A child locks the pencil carriage of a circle-drawing ruler with this nut, turning it by the rim with about 0.05 N m, and sometimes with three times that, which puts 60 N on the thread. Take the ruler's top face as datum.

The nut clamps down on that ABS face on both sides of a slot 10.7 mm wide over its rounded edges. It runs on an ABS stem with a right-handed M9 x 1.25 thread, 8.75 mm over the crests and 7.5 mm at the root. The stem's lower end, a 6 mm square with 1.3 mm corners, has to pass through the nut at assembly. Above sits a pointer with a 10.4 mm hub, its underside at 2.3 mm; the nut needs at least 0.3 mm of lift below it. The pointer dips 9.8 mm from the axis, and a fixed button comes as near as 10 mm. At 200,000 a year, tooling and cycle time must stay cheap.

Acetal slides well on ABS, both in the thread and on the ruler's face, so more of the child's twist becomes clamp.

The thread decides the tool. It covers 330 degrees, less than a full turn, so the two mould halves can meet along its crest and open straight, with no unscrewing core. That is still enough thread: about 12 mm² of flank bears, and 60 / 12 = 5 MPa is low for acetal. The 7.75 mm minor diameter lets the square end through, which measures 7.4 mm over its corners.

At 18 mm over the teeth the nut stays 1 mm clear of the button and inside the pointer's dip, and its rim stands out 3.8 mm beyond the hub for the fingers. Twenty teeth, about 1.3 mm deep with rounded tips, give the grip.

It is 1.8 mm thick, which leaves 0.5 mm of lift, or 0.4 of a turn. The lower face is flat for clamping, and only the upper edge is rounded.

CAD program (CadQuery, mm):

```python
"""Thumb nut. The origin is on the clamping face."""

from math import atan2, cos, hypot, radians, sin, tan
import cadquery as cq

PLAY = 0.25  # in the thread
THREAD_D, MINOR_D, PITCH, FLANK = 9, 7.75, 1.25, 30
CREST_W = 0.25
NUT_THREAD_ARC = 330  # under one turn, so the nut leaves its mould straight
NUT_D, NUT_ROOT_D, NUT_T, NUT_R = 18, 15, 1.8, 0.2
TEETH, TOOTH_R, TOOTH_ARC = 20, 0.45, 110


def thread_ridge(arc, play=0):
    """The nut's thread over an arc, its middle on +X at z = 0. With play it is the stem's groove; the upper flanks bear."""
    rise = PITCH * arc / 360
    inner, outer = (MINOR_D - play) / 2, (THREAD_D + PLAY - play) / 2
    crest, base = (CREST_W / 2 + (r - MINOR_D / 2) * tan(radians(FLANK)) for r in (inner, outer))
    helix = cq.Wire.makeHelix(PITCH, rise, THREAD_D / 2)
    ridge = (
        cq.Workplane("XZ")
        .polyline([(inner, crest), (inner, -crest - play / 2), (outer, -base - play / 2), (outer, base)])
        .close()
        .sweep(helix, isFrenet=True)
    )
    return ridge.rotate((0, 0, 0), (0, 0, 1), -arc / 2).translate((0, 0, -rise / 2))


def turned(point, angle):
    """The point turned about the origin."""
    x, y = point
    a = radians(angle)
    return x * cos(a) - y * sin(a), x * sin(a) + y * cos(a)


# Upper half of the tooth on +X: the flank is an arc tangent to the tip
tip = (
    NUT_D / 2 - TOOTH_R + TOOTH_R * cos(radians(TOOTH_ARC / 2)),
    TOOTH_R * sin(radians(TOOTH_ARC / 2)),
)
root = turned((NUT_ROOT_D / 2, 0), 180 / TEETH)
dx, dy = root[0] - tip[0], root[1] - tip[1]
bulge = tan((atan2(dy, dx) - radians(TOOTH_ARC / 2 + 90)) / 2) / 2
flank = ((tip[0] + root[0]) / 2 + dy * bulge, (tip[1] + root[1]) / 2 - dx * bulge)

wheel = cq.Workplane("XY").moveTo(root[0], -root[1])
for i in range(TEETH):
    angle = i * 360 / TEETH
    wheel = (
        wheel.threePointArc(turned((flank[0], -flank[1]), angle), turned((tip[0], -tip[1]), angle))
        .threePointArc(turned((NUT_D / 2, 0), angle), turned(tip, angle))
        .threePointArc(turned(flank, angle), turned(root, angle))
    )

nut = (
    wheel.close()
    .extrude(NUT_T)
    .edges("|Z")
    .filter(lambda e: hypot(e.Center().x, e.Center().y) < NUT_ROOT_D / 2 + 0.01)
    .fillet(NUT_R)
    .faces(">Z")
    .edges()
    .fillet(NUT_R)
)

# Thread, flush with both faces
nut = (
    nut.faces(">Z")
    .workplane(origin=(0, 0, 0))
    .hole(THREAD_D)
    .union(thread_ridge(NUT_THREAD_ARC).translate((0, 0, NUT_T / 2)))
    .intersect(cq.Workplane("XY").circle(NUT_D).extrude(NUT_T))
)

result = nut
```
